The elbow stop of a robot is a steel block with a crush sleeve on either flank. It needs a carrier that ties it to the forearm's drum.

Datum: the elbow axis, and a middle line out through the block.
- Drum: 285 mm outside diameter; the carrier's face toward the block is 9 mm in from the drum's end.
- Block: 32 along the radius, 44 wide, centred at a radius of 193, welded on that face.
- Force: 50 kN across the middle line, either way, 18 mm off the face.
- Fixed posts sweep past 5 mm off the same face.
- A 6 mm pin for setting zero must pass through at a radius of 167.2, 14° clockwise of the middle line seen from the side away from the block.
- Stress at most 200 MPa.
- 120 a year.

The force acts beside the carrier as well as beyond the drum, so it twists the carrier more than it bends it. A flat plate, 25.4 mm thick, plasma-cut from S355, is enough, and nothing stands up into the posts' path.

With the force 30.7 mm from the plate's middle, the twist is 50 kN × 30.7 mm = 1,535 N m. At the block's inner edge the plate is 99 mm wide: 3.56 × 1.535 × 10⁶ / (99 × 25.4²) = 85.6 MPa of shear, with 19 MPa of bending. Together that is at most 150 MPa at the plate's edges, where the twist's shear is below its peak. The middle of its face is worse: there the bending is nil, but the force's own shear, 1.5 × 50,000 / (99 × 25.4) = 29.8 MPa, adds to the twist's. √3 × (85.6 + 29.8) = 200 MPa, which is all that is allowed, so the plate can't be made thinner or narrower.

The plate is 52 mm wide at its tip, which leaves 4 mm beside the block for a weld. It spreads to ±38° on the drum, a seam of 189 mm, so the drum's wall isn't loaded at one spot. The foot follows the drum's curve. The 6 mm pin hole is reamed after welding, when its place is final.

The part in FreeCAD (millimetres):

```python
"""Elbow ear. The elbow axis is z and the middle line is x; z = 0 is the face that carries the block, which lies on the -z side."""

from math import cos, radians, sin

import FreeCAD as App
import Part
from FreeCAD import Vector

T10 = 9.53
T25 = 25.4
HOME_PIN = 6


def polar(r, angle):
    return r * cos(radians(angle)), r * sin(radians(angle))


ELBOW_STOP = dict(ear_top=(213, 26), ear_foot=(146, 38))
HEAD_D = 344
FORE_DRUM_D = 285

EAR_HOME_ANGLE = -14
EAR_HOME = polar((HEAD_D - T10) / 2, EAR_HOME_ANGLE)

(top, half), (r, angle) = ELBOW_STOP["ear_top"], ELBOW_STOP["ear_foot"]
points = [(0, 0), polar(r, -angle), (top, -half), (top, half), polar(r, angle), (0, 0)]
profile = Part.Face(Part.makePolygon([Vector(x, y, 0) for x, y in points]))
ear = profile.extrude(Vector(0, 0, T25))
ear = ear.cut(Part.makeCylinder(FORE_DRUM_D / 2, T25 + 2, Vector(0, 0, -1)))
ear = ear.cut(Part.makeCylinder(HOME_PIN / 2, T25 + 2, Vector(*EAR_HOME, -1)))

result = ear
Part.show(result)
```
